- Locks the folding joint of a drone's arm, by gloved hand and without tools, and must not shake loose.
- Datum: the joint's butt faces at x = 0, with x outward along the arm.
- Inner half: 38 mm round next to the joint, M40 x 1.5 outside thread from x = -14.5 to -24, and a shoulder 42 mm wide and 40 mm high at x = -27.
- Outer half: 38 mm round to x = 11, a cone down to 34 mm at x = 13, then 34 mm round.
- To fold, the part stays on the arm and moves wholly outboard of x = 16. A clamp ring stops it at x = 62.
- Load: 105 N of rotor lift, 395 mm outboard of the joint.
- Spray, dust and washing.
- Quantity: 800 a year.

A union nut does the whole job: it screws onto the inner half and draws the outer half's cone home, so turning it closes the butt faces. It is 45 mm long, which fits the 46 mm parking space. About eight turns free it.

Hand torque alone should not have to carry the bending, so the bore is 38.09 mm over the 38 mm joint and the collar acts as a sleeve. The weakest section is the thread relief, 40.6 mm inside and 46 mm outside. There 105 N x 408 mm / 3,757 mm³ gives 11 MPa.

A 2 mm groove in the outer lip holds an O-ring that drags on the 34 mm socket and resists loosening.

I turn it from 6061 tube, with thread, bore, cone and groove in one chucking so that they run true. Anodising guards the sliding faces.

CAD program (build123d, mm):

```python
"""Lock collar. A knurled union nut: it slides over the knuckle, screws onto the root and pulls the socket's cone, so that the butt faces close. Its O-ring drags on the socket. The knurl on the 46 mm outside, for gloved hands, is not drawn."""

from build123d import *

TUBE_D = 30
KNUCKLE_D = 38
LOCK_THREAD = 40
LOCK_SHOULDER, LOCK_RING_X = (11, 13), 16  # the socket's cone that the collar pulls home, and the collar's O-ring
COLLAR_D, COLLAR_X = 46, (-26, 19)
COLLAR_OUT = [(22, COLLAR_X[0]), (COLLAR_D / 2, COLLAR_X[0] + 1), (COLLAR_D / 2, 14), (20.5, COLLAR_X[1])]
COLLAR_IN = [(20.4, COLLAR_X[0]), (LOCK_THREAD / 2, COLLAR_X[0] + 0.4), (LOCK_THREAD / 2, -13), (19.045, -13), (19.045, LOCK_SHOULDER[0] - 0.045), (17.1, LOCK_SHOULDER[1] - 0.1), (17.1, COLLAR_X[1])]
COLLAR_GROOVES = [(20.3, -13, -9.85), (18.3, LOCK_RING_X - 1, LOCK_RING_X + 1)]  # thread relief, O-ring: floor radius, from, to


def half_section(points, axis=Axis.Z):
    """The closed half section of a round piece, ready to revolve about Z or X."""
    plane = Plane.XZ if axis == Axis.Z else Plane((0, 0, 0), x_dir=(0, 1, 0), z_dir=(0, 0, -1))
    with BuildSketch(plane) as sketch:
        with BuildLine():
            for a, b in zip(points, [*points[1:], points[0][:2]]):
                if len(b) == 3:
                    RadiusArc(a[:2], b[:2], b[2])
                else:
                    Line(a[:2], b)
        make_face()
    return sketch.sketch


def groove(floor, start, end, mouth=KNUCKLE_D):
    return half_section([(floor, start), (floor, end), (mouth, end), (mouth, start)], Axis.X)


with BuildPart() as part:
    revolve(half_section([*COLLAR_OUT[::-1], *COLLAR_IN], Axis.X), Axis.X)
    for sizes in COLLAR_GROOVES:
        revolve(groove(*sizes, mouth=TUBE_D / 2), Axis.X, mode=Mode.SUBTRACT)

result = part.part
```
